- Links elbow and wrist of a robot arm; 60 a year. Every kilogram loads the shoulder at 1.35 m.
- Datum: the long axis x. The elbow axis runs along y at x 0, z 41.
- Elbow reducer: case 280 across, twelve M12 on a 310 circle, face y −105; oil behind it.
- Elbow motor: spigot 130, four M10 on a 165 circle, face y 125, axis at x −40.2, z −56. Its pinion's bearing, 62 × 16, lies in line at y −58 to −42.
- Front, x 510: spigot 100, twelve M12 on a 134 circle, 12 mm pins at z ±84.
- Rear, x −315: a plate on ten M8 and two 8 mm pins, with three motors, 105.5 off the axis. Their belts drive nested shafts along x; the outer one's 90 × 13 bearing lies at x −240 to −227.
- Stop post, 60 across, at x 210, z 107.
- Shaft guard: a tube 76 across, pressed in ahead of the outer shaft's bearing.
- Hood: M8 at x −278, y 0 and 42, on faces at z 230 and z −200.
- Hose box carrier: three M10 on faces at y 146, at x −150, z 150; x 265, z 45; x 395, z −50.
- Peak bending: 12.5 kN m.

This piece hangs far out, so iron, 2.7 times as heavy for the same walls, is out. A356 in temper T6, sand-cast round cores, gives a closed tube with its gear room, belt room and shaft way already inside.

The wall is 12 mm. At x 350 the arm is a tube 228 mm across, and even the full 12.5 kN m gives only 12.5 million / 418,000 = 30 MPa there. Toward the rear it widens to take the elbow and the three motors.

Alignment matters more than strength. The motor's seat and the pinion bearing's are turned in one holding, with the casting standing on its finished reducer face, so motor, pinion and centre gear share one reference.

The rear bearing sits in a stepped boss on a 12 mm web. Its seat is 1 mm deeper than the bearing, which can slide when the warm arm outgrows the steel shafts. The boss is cut back to clear the belt pulley beside it.

The part in build123d (millimetres):

```python
"""Forearm."""

import math
from bisect import bisect
from collections import namedtuple
from functools import cache
from itertools import accumulate
from build123d import *

Holes = namedtuple("Holes", "way level points d depth kind frame point fine", defaults=["through", None, 140, False])  # kind: through, blind, flat, reamed, tapped, tapped through; slanted ones have a frame
Seat = namedtuple("Seat", "way level at d depth cored fit mouth groove", defaults=[0, False, 0, False])  # a round cut with its floor at level, from a cored diameter; mouth: height of its lead-in; a groove has two walls
Round = namedtuple("Round", "outside inside keys", defaults=[(), ()])  # a turned piece: (diameter, z) along z; keys: (key, diameter, z of its middle)
Key = namedtuple("Key", "width height sunk length")
Ring = namedtuple("Ring", "count circle thread")
Gear = namedtuple("Gear", "module teeth width blank key")
Bearing = namedtuple("Bearing", "bore outer width")
Motor = namedtuple("Motor", "side length flange spigot bolts shaft reach key sockets")
Reducer = namedtuple("Reducer", "case rim rim_z carrier hub through input key ratio torque")


def polar(r, angle, about=(0, 0)):
    return about[0] + r * math.cos(math.radians(angle)), about[1] + r * math.sin(math.radians(angle))


def circle_of(ring, about=(0, 0), turn=0):
    return [polar(ring.circle / 2, turn + (k + 0.5) * 360 / ring.count, about) for k in range(ring.count)]


def steps(z, *runs):
    """A stepped profile that starts at z: each run is (diameter, z at its end)."""
    ends = [z, *(end for _, end in runs)]
    return tuple(p for (d, end), start in zip(runs, ends) for p in ((d, start), (d, end)))


def oblong(u0, u1, v0, v1, r=0):
    return [(u0, v0, r), (u1, v0, r), (u1, v1, r), (u0, v1, r)]


def toward(way):
    return Vector(*(float(way[0] + "1") * (axis == way[1]) for axis in "XYZ"))


def spot(way, level, at=(0, 0)):
    return Vector(*at[:"XYZ".index(way[1])], level, *at["XYZ".index(way[1]):])


def on(way, level=0, at=(0, 0), turn=0):
    """The place whose z points that way."""
    return Plane(spot(way, level, at), (0, 1, 0) if way[1] == "X" else (1, 0, 0), toward(way)).location * Rot(0, 0, turn)


def swung(corners, angle, about=(0, 0)):
    """Corners given along and beside a ray at that angle."""
    return [(*polar(v, angle + 90, polar(u, angle, about)), *radius) for u, v, *radius in corners]


O = (0, 0)
STOCK = 3  # on cast faces that are machined
DRAFT = 1.5
MILLED_BREAK = 0.5
MOUTH_LEAD, MOUTH_ANGLE = 1.2, 30  # lets spigots and their O-rings into their seats
TIGHT = 0.04  # goes on pins, tubes and shafts that are pressed in
SNUG = 0.013  # goes on shafts under bearings and keyed hubs
PLAY = 0.04  # comes off spigots and slip fits, and goes on the seats of bonded and sliding bearings
PITCH = {3: 0.5, 4: 0.7, 5: 0.8, 6: 1, 8: 1.25, 10: 1.5, 12: 1.75, 16: 2, 20: 2.5, 24: 3}
FINE = {10: 1, 16: 1.5, 20: 1.5}  # oil ports to ISO 9974-1
ELBOW = (0, 41)  # A3, seen from the forearm's axis
LIMITS = dict(A1=(-185, 185), A2=(-140, -5), A3=(-120, 155), A4=(-350, 350), A5=(-122.5, 122.5), A6=(-350, 350), A7=(-90, 90))
JIG_POINT = 118  # point angle of the twist drills in the jigs
KEY_8 = Key(8, 7, 4, 28)
KEY_14 = Key(14, 9, 5.5, 28)
BALL_30 = Bearing(30, 62, 16)
BALL_65 = Bearing(65, 90, 13)
SEAL_70 = Bearing(70, 90, 10)
SEAL_30 = Bearing(30, 42, 7)
ELBOW_MOTOR = Motor(150, 245, 15, 130, Ring(4, 165, 10), 30, 58, KEY_8, [((98, -20, 60), "-Y", 40), ((90, -20, 102), "-Y", 23)])
REDUCER_3 = Reducer(steps(10, (280, 80), (336, 105), (280 - PLAY, 113)), Ring(12, 310, 12), (80, 105), (236, 113), Ring(16, 196, 12), False, Round(steps(8, (100, 124), (90 + 2 * TIGHT, 146)), steps(8, (74, 146))), KEY_14, 80, 5000)
STOP_3_R = 220
STOP_3_ANGLE = sum(LIMITS["A3"]) / 2
POST_AT = polar(STOP_3_R, STOP_3_ANGLE, ELBOW)
ARM_ROWS = [(-300, -127, 161, -180, 185, 2.8), (-220, -125, 154, -172, 196, 2.8), (-80, -98, 134, -156, 216, 3), (60, -94, 124, -138, 209, 3), (200, -106, 124, -124, 152, 2.5), (350, -114, 114, -114, 114, 2.1), (490, -113, 113, -113, 113, 2)]
ARM_WALL = 12
ARM_REAR, ARM_FRONT, ARM_NOSE_D, ELBOW_D, ELBOW_FACE, MOTOR_3_Y = -315, 510, 232, 338, -105, 125
REAR_FLANGE = (-131, 165, -185, 190, 105)  # y from, y to, z from, z to, corner radius
REAR_SCREWS = [(153, -70), (153, 70), (60, 178), (5, 178), (-119, 30), (-119, -30), (5, -173), (60, -173), (125, 150), (125, -145)]
REAR_PINS = [(32, 178), (32, -173)]
PINION_3 = Gear(2.5, 20, 26, Round(steps(0, (55, 26), (36, 30), (30 + SNUG, 148)), (), [(KEY_8, 30, 131)]), None)
WHEEL_3 = Gear(2.5, 64, 22, Round(steps(0, (165, 22)), steps(0, (90, 22))), KEY_14)
MOTOR_3_ANGLE = 247.5
MOTOR_3_AT = polar(PINION_3.module * (PINION_3.teeth + WHEEL_3.teeth) / 2, MOTOR_3_ANGLE, ELBOW)
HOOD_Z = (-200, 230)
HOOD_SCREWS = [(-278, 0), (-278, 42)]
CARRIER_Y, CARRIER_SCREWS = 146, [(-150, 150), (265, 45), (395, -50)]
PLUG_BOSS = (205, -62)  # an inspection plug; it opens into the dry room round the shafts
OIL_3 = (0, -78)  # filler and drain of A3
NOSE_BOSS = (487, 30)
NOSE_PINS = [(0, -84), (0, 84)]
GUARD = Bearing(70, 76, 290)  # keeps the harness off the shafts
FLOAT = 1  # each way, for the outer shaft's rear bearing: warm, the arm grows 0.3 more than its shafts
BEARING_BOSS = Seat("-X", -240, O, 114, STOCK, BALL_65.outer - 2 * STOCK)  # cut back to clear the outer shaft's pulley; the face needn't clean up
ARM_CUTS = dict(
    rear_screws=Holes("-X", ARM_REAR, REAR_SCREWS, 8, 17, "tapped"), rear_pins=Holes("-X", ARM_REAR, REAR_PINS, 8, 12, "reamed"),
    boss=BEARING_BOSS, bearing=Seat("-X", BEARING_BOSS.level + BALL_65.width + FLOAT, O, BALL_65.outer + PLAY, BALL_65.width + FLOAT, 70, True), guard=Seat("-X", -202, O, GUARD.outer, 24, 70, True),
    front=Seat("+X", ARM_FRONT, O, 240, STOCK, 90), spigot=Seat("+X", ARM_FRONT - 7, O, 100, 7, 90, True), front_screws=Holes("+X", ARM_FRONT, circle_of(Ring(12, 134, 12)), 12, 25, "tapped"),
    front_pins=Holes("+X", ARM_FRONT, NOSE_PINS, 12, 13, "reamed"), post_face=Seat("-Y", ELBOW_FACE, POST_AT, 110, STOCK), post=Seat("-Y", ELBOW_FACE + 71, POST_AT, 60, 71, 0, True, 71),
    elbow=Seat("-Y", ELBOW_FACE, ELBOW, 346, 20, 270), case_3=Seat("-Y", ELBOW_FACE + 10, ELBOW, 280, 10, 270, True, 10), bolts_3=Holes("-Y", ELBOW_FACE, circle_of(REDUCER_3.rim, ELBOW), 12, 24, "tapped"),
    seal=Seat("-Y", -48, ELBOW, SEAL_70.outer, 10, 76, True), pinion_seal=Seat("-Y", -31, MOTOR_3_AT, SEAL_30.outer, 10, 0, True),
    pinion=Seat("-Y", -42, MOTOR_3_AT, BALL_30.outer + PLAY, BALL_30.width, 0, True), pinion_relief=Seat("-Y", -41, MOTOR_3_AT, 52, 1),
    oil_faces=[Holes("+Z", 214, [OIL_3], 30, 6, "flat"), Holes("-Z", -134, [OIL_3], 30, 8, "flat")], oil=[Holes(way, z, [OIL_3], 16, 32, "tapped through", fine=True) for way, z in (("+Z", 208), ("-Z", -126))],
    motor_3=Seat("+Y", MOTOR_3_Y, MOTOR_3_AT, 204, 18, 96), spigot_3=Seat("+Y", MOTOR_3_Y - 6, MOTOR_3_AT, ELBOW_MOTOR.spigot, 6, 96, True, 6),
    motor_bolts=Holes("+Y", MOTOR_3_Y, circle_of(ELBOW_MOTOR.bolts, MOTOR_3_AT), 10, 19, "tapped"),
    carrier_faces=Holes("+Y", CARRIER_Y + STOCK, CARRIER_SCREWS, 40, STOCK, "flat"), carrier=Holes("+Y", CARRIER_Y, CARRIER_SCREWS, 10, 20, "tapped"),
    plug_face=Holes("+Y", 122, [PLUG_BOSS], 30, 2, "flat"), plug=Holes("+Y", 120, [PLUG_BOSS], 16, 34, "tapped through", fine=True),
    top_faces=Holes("+Z", HOOD_Z[1] + STOCK, HOOD_SCREWS, 40, STOCK, "flat"), top=Holes("+Z", HOOD_Z[1], HOOD_SCREWS, 8, 18, "tapped"),
    under_faces=Holes("-Z", HOOD_Z[0] - STOCK, HOOD_SCREWS, 40, STOCK, "flat"), under=Holes("-Z", HOOD_Z[0], HOOD_SCREWS, 8, 18, "tapped"))
WRIST_DRIVES = dict(A4=(240, -262), A5=(120, -285), A6=(0, -310))  # angle of the motor about the axis, x of its belt's pulleys
PULLEY_ROOMS = [polar(105, angle) for angle, _ in WRIST_DRIVES.values()]  # cored in the forearm for the motors' pulleys
CUT = Mode.SUBTRACT
BOTTOM = (Align.CENTER, Align.CENTER, Align.MIN)


def listed(cuts):
    """Holes and seats out of any nest of lists and tables."""
    if isinstance(cuts, (Holes, Seat)):
        return [cuts]
    return [cut for each in (cuts.values() if isinstance(cuts, dict) else cuts) for cut in listed(each)]


def figure(corners):
    """A sketch through corners (u, v) or (u, v, radius)."""
    with BuildSketch() as sketch:
        points = [c[:2] for c in corners]
        Polygon(*(points if sum(a[0] * b[1] - a[1] * b[0] for a, b in zip(points, points[1:] + points[:1])) > 0 else points[::-1]), align=None)
        for c in corners:
            if len(c) > 2 and c[2]:
                fillet(sketch.vertices().sort_by_distance((*c[:2], 0))[0], c[2])
    return sketch.sketch


def across(axis, level, sketch):
    """The sketch laid square to an axis, with its u and v on the two others."""
    return Pos(spot("+" + axis, level)) * (dict(X=Plane.YZ, Y=Plane.XZ, Z=Plane.XY)[axis] * sketch)


def prism(axis, start, end, sketch, mode=Mode.ADD):
    return extrude(across(axis, start, sketch), end - start, dir=toward("+" + axis), mode=mode)


def rod(axis, start, end, d, at=O, mode=Mode.ADD):
    with Locations(on("+" + axis, min(start, end), at)):
        return Cylinder(d / 2, abs(end - start), align=BOTTOM, mode=mode)


def boss(axis, root, tip, d, at=O, mode=Mode.ADD):
    """A round boss or pocket with draft, d across at its tip."""
    with Locations(on(("+" if tip > root else "-") + axis, root, at)):
        return Cone(d / 2 + abs(tip - root) * math.tan(math.radians(DRAFT)), d / 2, abs(tip - root), align=BOTTOM, mode=mode)


def pad(axis, root, tip, corners, mode=Mode.ADD):
    """A pad or pocket with draft, which has these corners at its root."""
    return extrude(across(axis, root, figure(corners)), abs(tip - root), dir=toward(("+" if tip > root else "-") + axis), taper=DRAFT * (-1 if mode == CUT else 1), mode=mode)


def revolved(outside, inside=(), at=Location(), mode=Mode.ADD):
    """The solid between two profiles of (diameter, z)."""
    inside = inside or ((0, outside[0][1]), (0, outside[-1][1]))
    half = Plane.XZ * figure([(d / 2, z) for d, z in (*outside, *inside[::-1])])
    return add(at * Solid.revolve(half.face(), 360, Axis.Z), mode=mode)


def thread_pitch(holes):
    return (FINE if holes.fine else PITCH).get(holes.d, 0)


def drilled_depth(holes):
    """How deep the drill's full diameter goes."""
    return holes.depth + dict(tapped=2 * thread_pitch(holes), reamed=0 if holes.point == JIG_POINT else 1.5).get(holes.kind, 0)


def drill_size(holes):
    if holes.kind.startswith("tapped"):
        return round(holes.d - thread_pitch(holes) + 0.01, 1)
    return round(holes.d) - (0.2 if holes.d < 13 else 0.5) if holes.kind == "reamed" else holes.d


def machined(*cuts):
    """Cuts seats and holes. Threads are plain, at their major diameter."""
    tools = []
    for cut in listed(cuts):
        if isinstance(cut, Seat):
            tools.append(Solid.make_cylinder(cut.d / 2, cut.depth + 0.01, Plane(on(cut.way, cut.level, cut.at))))
            if cut.mouth:
                slope = math.tan(math.radians(MOUTH_ANGLE))
                tools.append(Solid.make_cone(cut.d / 2 - slope, cut.d / 2 + (MOUTH_LEAD + 0.2) * slope, MOUTH_LEAD + 1.2, Plane(on(cut.way, cut.level, cut.at)).offset(cut.mouth - MOUTH_LEAD - 1)))
            continue
        half = [(0, 0.01), (cut.d / 2, 0.01), (cut.d / 2, -cut.depth)]
        if cut.kind in ("tapped", "reamed"):
            half += [(drill_size(cut) / 2, -depth) for depth in sorted({cut.depth, drilled_depth(cut)})]
        point = drill_size(cut) / 2 * math.tan(math.radians(90 - cut.point / 2)) * (cut.kind in ("tapped", "reamed", "blind"))
        tool = Solid.revolve((Plane.XZ * figure([*half, (0, -drilled_depth(cut) - point)])).face(), 360, Axis.Z)
        tools += [tool.moved((cut.frame or Location()) * on(cut.way, cut.level, at)) for at in cut.points]
    if tools:
        add(tools, mode=CUT)


def section(x, y0, y1, z0, z1, n, mid, slope):
    """The outline across X at x. n: 2 an ellipse, 6 nearly square, above and below mid; both halves lean in from mid by slope."""
    y, half, edges = (y0 + y1) / 2, (y1 - y0) / 2, []
    for high, power in zip((z1 - mid, z0 - mid), n):
        lean = min(slope * abs(high), 0.6 * half)
        turns = [k * math.pi / 400 for k in range(401)]
        rise = [abs(math.sin(t)) ** (2 / power) if 0 < k < 400 else 0 for k, t in enumerate(turns)]
        fine = [(y + (half - lean * r) * math.copysign(abs(math.cos(t)) ** (2 / power), math.cos(t)), mid + high * r) for t, r in zip(turns, rise)]
        run = [0, *accumulate(math.dist(a, b) for a, b in zip(fine, fine[1:]))]
        spots = [(bisect(run, s := run[-1] * k / 12) - 1, s) for k in range(1, 12)]
        points = [fine[0], *([a + (b - a) * (s - run[i]) / (run[i + 1] - run[i]) for a, b in zip(fine[i], fine[i + 1])] for i, s in spots), fine[-1]]
        ways = [Vector(0, -lean, way * high).normalized() * (run[-1] / 12) for way in (1, -1)]
        edges.append(Edge.make_spline([Vector(x, *p) for p in points], ways, parameters=list(range(13)), scale=False))
    return Wire(edges)


def barrel_end(row, depth, about):
    """Rows that close an end over depth, round about "y" or "z"."""
    x, y0, y1, z0, z1, n, mid = row
    y, out = (y0 + y1) / 2, []
    for f in (0.12, 0.2, 0.3, 0.4, 0.5, 0.6, 0.7, 0.8, 0.87, 0.93, 0.97, 0.99, 1):
        fy, fz = (1, f) if about == "y" else (f, 1 - (1 - f) ** 4 * 0.5)
        out.append((x + depth * (1 - math.sqrt(1 - f * f)), y + (y0 - y) * fy, y + (y1 - y) * fy, mid + (z0 - mid) * fz, mid + (z1 - mid) * fz, n, mid))
    return out


def evenly(rows):
    """Rows at even steps, on curves through the given ones that never overshoot them."""
    flat = [(*r[:5], *(r[5] if isinstance(r[5], tuple) else (r[5], r[5])), r[6]) for r in rows]
    spans = [math.hypot(b[0] - a[0], max(abs(v - u) for u, v in zip(a[1:5], b[1:5]))) for a, b in zip(flat, flat[1:])]
    rates = [[(v - u) / h for u, v in zip(a, b)] for a, b, h in zip(flat, flat[1:], spans)]
    slopes = [rates[0], *([2 * p * q / (p + q) if p * q > 0 else 0 for p, q in zip(a, b)] for a, b in zip(rates, rates[1:])), rates[-1]]
    out, count = [], min(max(round(sum(spans) / 35), 16), 40)
    for i in range(count):
        s, k = i * sum(spans) / (count - 1), 0
        while k < len(spans) - 1 and s > spans[k]:
            s, k = s - spans[k], k + 1
        t, h = s / spans[k], spans[k]
        r = [(1 + 2 * t) * (1 - t) ** 2 * a + t * (1 - t) ** 2 * h * p + t * t * (3 - 2 * t) * b + t * t * (t - 1) * h * q for a, b, p, q in zip(flat[k], flat[k + 1], slopes[k], slopes[k + 1])]
        out.append((*r[:5], (r[5], r[6]), r[7]))
    return out


def sculpted(rows, wall=0, start=None, end=None, draft=DRAFT, at=Plane.XY):
    """A smooth solid through rows; with wall, the room inside it. start, end: (depth, "y" or "z") closes that end as a barrel."""
    rows = [(*r[:6], r[6] if len(r) > 6 else 0) for r in rows]
    if wall:
        near = [(rows[max(k - 1, 0)], rows[min(k + 1, len(rows) - 1)]) for k in range(len(rows))]
        rows = [(r[0], *(r[i] + wall * math.hypot(1, (b[i] - a[i]) / (b[0] - a[0])) * (1 if i % 2 else -1) for i in range(1, 5)), *r[5:]) for r, (a, b) in zip(rows, near)]
    if start:
        rows = barrel_end(rows[0], *start) + rows[1:]
    if end:
        rows = rows[:-1] + barrel_end(rows[-1], -end[0], end[1])[::-1]
    return Solid.make_loft([at * section(*r, math.tan(math.radians(draft))) for r in evenly(rows)])


ARM_PLANE = Plane((0, 0, 0), (1, 0, 0), (0, -1, 0))
ARM_SECTIONS = [(x, z0, z1, -y1, -y0, n) for x, y0, y1, z0, z1, n in ARM_ROWS]


def rear_outline(inset=0):
    y0, y1, z0, z1, r = REAR_FLANGE
    return figure(oblong(y0 + inset, y1 - inset, z0 + inset, z1 - inset, r - inset))


@cache
def forearm_skin():
    x, z = MOTOR_3_AT
    with BuildPart() as part:
        add(sculpted(ARM_SECTIONS, at=ARM_PLANE))
        prism("X", ARM_REAR - STOCK, ARM_REAR + 28, rear_outline())
        revolved(((216, 455), (ARM_NOSE_D, 475), (ARM_NOSE_D, ARM_FRONT + STOCK)), at=on("+X"))
        boss("Y", 0, ELBOW_FACE - STOCK, ELBOW_D, ELBOW)
        boss("Y", 0, ELBOW_FACE - STOCK, 100, POST_AT)
        pad("Y", -60, ELBOW_FACE + 2, swung(oblong(150, STOP_3_R - 20, -30, 30), STOP_3_ANGLE, ELBOW))
        boss("Y", ELBOW_FACE - 2 * STOCK, ARM_CUTS["post"].level - STOCK, 50, POST_AT, CUT)
        extrude(across("Y", 0, figure(oblong(x - 82, x + 82, z - 82, z + 82, 28))), MOTOR_3_Y - 1, dir=(0, 1, 0))
        boss("Y", 100, MOTOR_3_Y + STOCK, 192, MOTOR_3_AT)
        boss("Y", CARRIER_Y, MOTOR_3_Y + STOCK, ARM_CUTS["motor_3"].d - 2 * STOCK, MOTOR_3_AT, CUT)  # the motor's pad is cast evenly thick
        for at in CARRIER_SCREWS:
            boss("Y", 50, CARRIER_Y + STOCK, 34, at)
        boss("Y", 50, 122, 52, PLUG_BOSS)
        pad("Y", 0, 2 * NOSE_BOSS[1], oblong(NOSE_BOSS[0] - 22, NOSE_BOSS[0] + 22, 92, 134, 8))
        for at in HOOD_SCREWS:
            boss("Z", 150, HOOD_Z[1] + STOCK, 24, at)
            boss("Z", -150, HOOD_Z[0] - STOCK, 24, at)
    return part.part


@cache
def forearm_room():
    with BuildPart() as part:
        add(sculpted(ARM_SECTIONS, ARM_WALL, at=ARM_PLANE))
        split(bisect_by=Plane.YZ.offset(ARM_REAR + 25))
        split(bisect_by=Plane.YZ.offset(ARM_FRONT - 34), keep=Keep.BOTTOM)
        prism("X", ARM_REAR - STOCK, ARM_REAR + 27, rear_outline(24))
        for at in PULLEY_ROOMS:
            rod("X", ARM_REAR, -237, 88, at)
        prism("X", -233, -221, figure(oblong(-200, 200, -45, 45)), CUT)  # web for the outer shaft's bearing
        revolved(steps(-241, (108, -218), (94, -203)), at=on("+X"), mode=CUT)  # its boss is stepped inside and out, as thin as the web
        rod("Y", -140, -72, 350, ELBOW, CUT)
        rod("Y", -140, -42, 298, ELBOW, CUT)
        for y, d in ((-36, 76), (-32, 56)):  # for the pinion's bearing and seal
            rod("Y", -50, y, d, MOTOR_3_AT, CUT)
        rod("Y", -140, -22, 100, POST_AT, CUT)
        rod("Y", 98, 200, 196, MOTOR_3_AT, CUT)
        rod("Y", MOTOR_3_Y - ARM_WALL, 200, 228, MOTOR_3_AT, CUT)
        revolved(steps(-250, (BALL_65.outer - 2 * STOCK, ARM_CUTS["bearing"].level - STOCK), (GUARD.outer - 2 * STOCK, -195)), at=on("+X"))
        rod("X", ARM_FRONT - 40, ARM_FRONT + STOCK, 90)
        rod("Y", 90, MOTOR_3_Y + 20, 96, MOTOR_3_AT)
        rod("Y", -60, -30, 76, ELBOW)
        rod("Y", -130, -58, 274, ELBOW)
    return part.part


with BuildPart() as part:
    add(forearm_skin())
    add(forearm_room(), mode=CUT)
    split(bisect_by=Plane.YZ.offset(ARM_REAR))
    machined(ARM_CUTS)
    rear, *_, front = part.faces().filter_by(Plane.YZ).sort_by(Axis.X)
    elbow = part.edges().filter_by_position(Axis.Y, ELBOW_FACE - 0.01, ELBOW_FACE + 0.01).filter_by(GeomType.CIRCLE).filter_by(lambda edge: abs(edge.radius - ELBOW_D / 2) < 1)
    chamfer([*rear.outer_wire().edges(), *front.outer_wire().edges(), *elbow], MILLED_BREAK)

result = part.part
```
